- Upper half of a camera's folding strut. An opening spring pulls on it.
- Datum: shoulder pivot, camera open; sideways sizes from the camera's middle plane.
- Pivot stud: 2.0 mm end, fixed to this part.
- Knee pin: 23.5 forward, 22.0 down, with a 3.78 mm square here. It must turn with this part and brings up to 180 N·mm from a finger.
- Spring: 0.5 mm wire, hooked on 9.0 behind and 0.9 below the pivot. It pulls down with 6 N open and 14 N folded.
- Folding turns the part 43°, the spring's end rising. A fixed 6 mm stud, 2.6 behind and 8.6 above the pivot, must stop it just after that.
- Room: 33.3 to 35.7 mm sideways. At the knee, a 7 mm washer against this part fills the inner 1 mm.
- Dust, sweat. 20,000 a year.

Three jobs meet here: strut, spring lever and stop. All lie in one plane, so one flat blank does them. It is 1 mm S355 steel, embossed, pierced and chromed.

The main bar is 8 mm wide. It lies about 4° off the line between the pivots, and a 6.4 mm eye takes in the shoulder. The knee hole is a 3.7 mm square, so the 3.78 mm pin presses in and carries the finger's torque without slipping. The shoulder hole is 2 mm for the stud's end.

A 4 mm wide lug runs back to a 1.2 mm spring hole. Folded, it points about 37° up, which cuts the spring's lever to the eye's edge from 5.8 to 4.7 mm. There, 14 N × 4.7 mm bends a 4 × 1 mm section to about 25 MPa. Folded, the same lug stands 0.25 mm short of the fixed stud, so it needs no separate stop face.

A panel 5.2 mm wide is pressed 0.25 mm inward along the bar.

The model, in FreeCAD:

```python
"""Far upper link.

The origin is the knee pin's axis at the link's inner face, not the shoulder pivot.
x runs back, y up and z toward the camera's middle plane.
"""

import FreeCAD as App
import Part
from FreeCAD import Vector
from math import acos, asin, atan2, cos, degrees, dist, radians, sin, sqrt


def polar(radius, angle, centre=(0, 0)):
    return centre[0] + radius * cos(radians(angle)), centre[1] + radius * sin(radians(angle))


def seen_from(origin, point):
    return point[0] - origin[0], point[1] - origin[1]


def heading(origin, point):
    return degrees(atan2(point[1] - origin[1], point[0] - origin[0]))


def apex(a, from_a, b, from_b):
    """The point at these distances from a and b that lies left of the line from a to b."""
    span = dist(a, b)
    return polar(from_a, heading(a, b) + degrees(acos((from_a**2 + span**2 - from_b**2) / (2 * from_a * span))), a)


PLAY = 0.1
HINGE, SHOULDER = (-13, -29), (-8.5, 14)
FOOT = (-52.5, -28)
KNEE = (-32, -8)
LINK_W = 8
LINK_T = 1
EMBOSS = 0.25
UPPER_ANGLE = 47
HEAD_D = 6
KNEE_D = 3.6
TENON_D = 2
SHUT = 90.5  # the bed can go a little past shut, so that the catch drops in
SHUT_FOOT = polar(dist(HINGE, FOOT), heading(HINGE, FOOT) - SHUT, HINGE)
FOLD = heading(SHOULDER, apex(SHOULDER, dist(SHOULDER, KNEE), SHUT_FOOT, dist(FOOT, KNEE))) - heading(SHOULDER, KNEE)
LUG_L, LUG_W, STOP_ANGLE = 9, 4, 73
LUG = polar(LUG_L, STOP_ANGLE - FOLD - degrees(asin((HEAD_D + LUG_W + 0.5) / 2 / LUG_L)), SHOULDER)
LINK_SQUARE = KNEE_D + PLAY
PANEL_L, PANEL_W, PANEL_GAP_D = 26.5, 5.2, 10.6


def outline(z, *sides):
    """A closed wire at height z; a side is a line through two points or an arc through three."""
    edges = []
    for side in sides:
        points = [Vector(x, y, z) for x, y in side]
        curve = Part.LineSegment(*points) if len(points) == 2 else Part.Arc(*points)
        edges.append(curve.toShape())
    return Part.Wire(edges)


def bar(a, b, width):
    """A round-ended bar from a to b, as thick as the link's sheet."""
    length, r = dist(a, b), width / 2
    wire = outline(
        -LINK_T,
        [(0, -r), (length, -r)],
        [(length, -r), (length + r, 0), (length, r)],
        [(length, r), (0, r)],
        [(0, r), (-r, 0), (0, -r)],
    )
    solid = Part.Face(wire).extrude(Vector(0, 0, LINK_T))
    return solid.rotated(Vector(0, 0, 0), Vector(0, 0, 1), heading(a, b)).translated(Vector(a[0], a[1], 0))


def along_link(shape):
    """The shape turned from the x axis to lie along the link."""
    return shape.rotated(Vector(0, 0, 0), Vector(0, 0, 1), UPPER_ANGLE)


def pocket_outline(inset, z):
    """The panel, clear of the round gap about the knee, drawn in by inset."""
    w = PANEL_W / 2 - inset
    r = PANEL_GAP_D / 2 + inset
    x = sqrt(r**2 - w**2)
    return outline(
        z,
        [(x, -w), (PANEL_L, -w)],
        [(PANEL_L, -w), (PANEL_L + w, 0), (PANEL_L, w)],
        [(PANEL_L, w), (x, w)],
        [(x, w), (r, 0), (x, -w)],
    )


def boss_outline(outset, z):
    """The panel grown by outset, with rounded corners."""
    w = PANEL_W / 2 + outset
    r = PANEL_GAP_D / 2 - outset
    corner_angle = degrees(asin(PANEL_W / PANEL_GAP_D))
    corner = polar(PANEL_GAP_D / 2, corner_angle)
    middle = polar(outset, (270 + corner_angle) / 2, corner)
    end = polar(r, corner_angle)
    return outline(
        z,
        [(corner[0], -w), (PANEL_L, -w)],
        [(PANEL_L, -w), (PANEL_L + w, 0), (PANEL_L, w)],
        [(PANEL_L, w), (corner[0], w)],
        [(corner[0], w), middle, end],
        [end, (r, 0), (end[0], -end[1])],
        [(end[0], -end[1]), (middle[0], -middle[1]), (corner[0], -w)],
    )


shoulder = seen_from(KNEE, SHOULDER)
lug = seen_from(KNEE, LUG)

# The panel pressed into the sheet, with 45 degree slopes
boss = along_link(Part.makeLoft([boss_outline(0.3, 0), boss_outline(0.3 - EMBOSS, EMBOSS)], True, True))
pocket = along_link(Part.makeLoft([pocket_outline(0, -LINK_T), pocket_outline(EMBOSS, EMBOSS - LINK_T)], True, True))

blank = bar((0, 0), polar(dist(KNEE, SHOULDER), UPPER_ANGLE), LINK_W).multiFuse([
    bar(shoulder, lug, LUG_W),
    Part.makeCylinder(6.4 / 2, LINK_T, Vector(*shoulder, -LINK_T)),
]).removeSplitter()

result = blank.fuse(boss).cut(pocket)
result = result.cut(Part.makeBox(LINK_SQUARE, LINK_SQUARE, 4, Vector(-LINK_SQUARE / 2, -LINK_SQUARE / 2, -2)))
result = result.cut(Part.makeCylinder(TENON_D / 2, 3, Vector(*shoulder, -2)))
result = result.cut(Part.makeCylinder(1.2 / 2, 3, Vector(*lug, -2)))
result = result.removeSplitter()
Part.show(result)
```
